A hollow-shaft encoder rides on the rear of a servo motor's shaft. Your part keeps its body from turning, without forcing its bearings. As the motor warms, the shaft moves about 0.1 mm lengthways against the housing.

Datum: the encoder's mounting boss, z = 0, with the encoder body on the negative side. The boss is 28 mm across, stands 1 mm proud of the body and has four M2 threads at 11.5 mm radius, at 45 degrees and its quarter turns. A turning hub 10 mm across comes through the middle. The body is 40 mm across.

The housing offers two posts with M3 threads at (0, ±27). Their end faces are at z = -4.8 and look towards negative z, so you screw up against them. Walls stand 30.9 mm from the axis beyond the posts. The fitter must be able to turn the encoder 10 degrees each way before tightening. It gets to about 100 C there. Plan for 6,000 a year.

The part must be stiff about the shaft and soft along it, which is what a thin sheet with two opposite wings does. I stamp it from hard 301 spring strip, 0.2 mm thick, with the wings along the grain so that their bends don't crack.

A 28 mm disc screws to the boss, with a 17 mm hole round the hub. Each wing is 16 mm wide. It bends down 1.2 mm clear of the encoder's side, drops 5 mm, and turns out again under its post. The inside bend radius is 1.2 mm, six times the thickness.

The M3 holes are arcs about the shaft, 3.4 mm wide, and give the 10 degrees of trim each way. The wings' ends are arcs too, at 30.6 mm, so the gap to the walls stays at 0.3 mm while the encoder is turned.

CAD program (FreeCAD, mm):

```python
"""Tether. Stiff about the shaft and soft along it; once the hub is clamped, its slots give the fine trim of the commutation."""

from math import cos, radians, sin

import FreeCAD as App
import Part
from FreeCAD import Vector

SQUARE = 70
CLEARANCE = {2: 2.2, 2.5: 2.7, 3: 3.4, 4: 4.5}
POST_AT = 27
ENCODER_D = 40
TETHER_SCREW_R = 11.5
TETHER_T, TETHER_D, TETHER_HOLE, TETHER_W, TETHER_BEND_R = 0.2, 28, 17, 16, 1.2
TETHER_DROP, TETHER_REACH, TETHER_SLOT_W, TETHER_TRIM, TETHER_CORNER = 5, 30.6, 3.4, 10, 1


def polar(r, angle, z=0):
    return Vector(r * cos(radians(angle)), r * sin(radians(angle)), z)


bottom, height = -2 * TETHER_DROP, 4 * TETHER_DROP
TETHER_SCREWS = [polar(TETHER_SCREW_R, 45 + 90 * k, bottom) for k in range(4)]


def arc_slot(middle):
    """A round-ended slot along an arc about the shaft."""
    start, end = middle - TETHER_TRIM, middle + TETHER_TRIM
    r = TETHER_SLOT_W / 2
    inner, outer = POST_AT - r, POST_AT + r
    edges = [
        Part.Arc(polar(outer, start, bottom), polar(outer, middle, bottom), polar(outer, end, bottom)).toShape(),
        Part.Arc(polar(outer, end, bottom), polar(POST_AT, end, bottom) + polar(r, end + 90), polar(inner, end, bottom)).toShape(),
        Part.Arc(polar(inner, end, bottom), polar(inner, middle, bottom), polar(inner, start, bottom)).toShape(),
        Part.Arc(polar(inner, start, bottom), polar(POST_AT, start, bottom) + polar(r, start - 90), polar(outer, start, bottom)).toShape(),
    ]
    return Part.Face(Part.Wire(edges)).extrude(Vector(0, 0, height))


def tether_outline():
    """Seen along the shaft. The ends of the wings and their slots are arcs about the shaft."""
    base = Vector(0, 0, bottom)
    wings = Part.makeBox(TETHER_W, 2 * SQUARE, height, Vector(-TETHER_W / 2, -SQUARE, bottom))
    wings = wings.common(Part.makeCylinder(TETHER_REACH, height, base))
    # the seam of the disc lies inside a wing
    disc = Part.makeCylinder(TETHER_D / 2, height, base).rotated(Vector(0, 0, 0), Vector(0, 0, 1), 90)
    outline = disc.fuse(wings).removeSplitter()
    corners = [e for e in outline.Edges
               if e.BoundBox.ZLength > height / 2 and abs(abs(e.CenterOfMass.x) - TETHER_W / 2) < 1e-4]
    outline = outline.makeFillet(TETHER_CORNER, corners)
    holes = [Part.makeCylinder(TETHER_HOLE / 2, height, base)]
    holes += [Part.makeCylinder(CLEARANCE[2] / 2, height, p) for p in TETHER_SCREWS]
    holes += [arc_slot(90), arc_slot(270)]
    return outline.cut(holes)


mid, leg = TETHER_T / 2, ENCODER_D / 2 + TETHER_BEND_R + TETHER_T / 2
bend = TETHER_BEND_R + mid
tip = TETHER_REACH + 1


def at(y, z):
    return Vector(-TETHER_D, y, z)


def strip_wing(s, d):
    """From the flat middle out to the tip on side s, at d from the strip's middle line."""
    upper, lower = bend + d, bend - d
    y1, z1 = leg - bend, mid - bend
    y2, z2 = leg + bend, mid - TETHER_DROP + bend
    c = cos(radians(45))
    return [
        Part.Arc(at(s * y1, z1 + upper), at(s * (y1 + upper * c), z1 + upper * c), at(s * (y1 + upper), z1)).toShape(),
        Part.LineSegment(at(s * (leg + d), z1), at(s * (leg + d), z2)).toShape(),
        Part.Arc(at(s * (y2 - lower), z2), at(s * (y2 - lower * c), z2 - lower * c), at(s * y2, z2 - lower)).toShape(),
        Part.LineSegment(at(s * y2, z2 - lower), at(s * tip, z2 - lower)).toShape(),
    ]


def strip_side(d):
    """One side of the bent strip from tip to tip, at d from its middle line."""
    flat = Part.LineSegment(at(bend - leg, mid + d), at(leg - bend, mid + d)).toShape()
    return strip_wing(-1, d)[::-1] + [flat] + strip_wing(1, d)


def strip_end(y):
    return Part.LineSegment(at(y, -TETHER_DROP), at(y, TETHER_T - TETHER_DROP)).toShape()


profile = Part.Wire(strip_side(mid) + [strip_end(tip)] + strip_side(-mid)[::-1] + [strip_end(-tip)])
strip = Part.Face(profile).extrude(Vector(2 * TETHER_D, 0, 0))
tether = strip.common(tether_outline()).removeSplitter()

result = tether
Part.show(result)
```
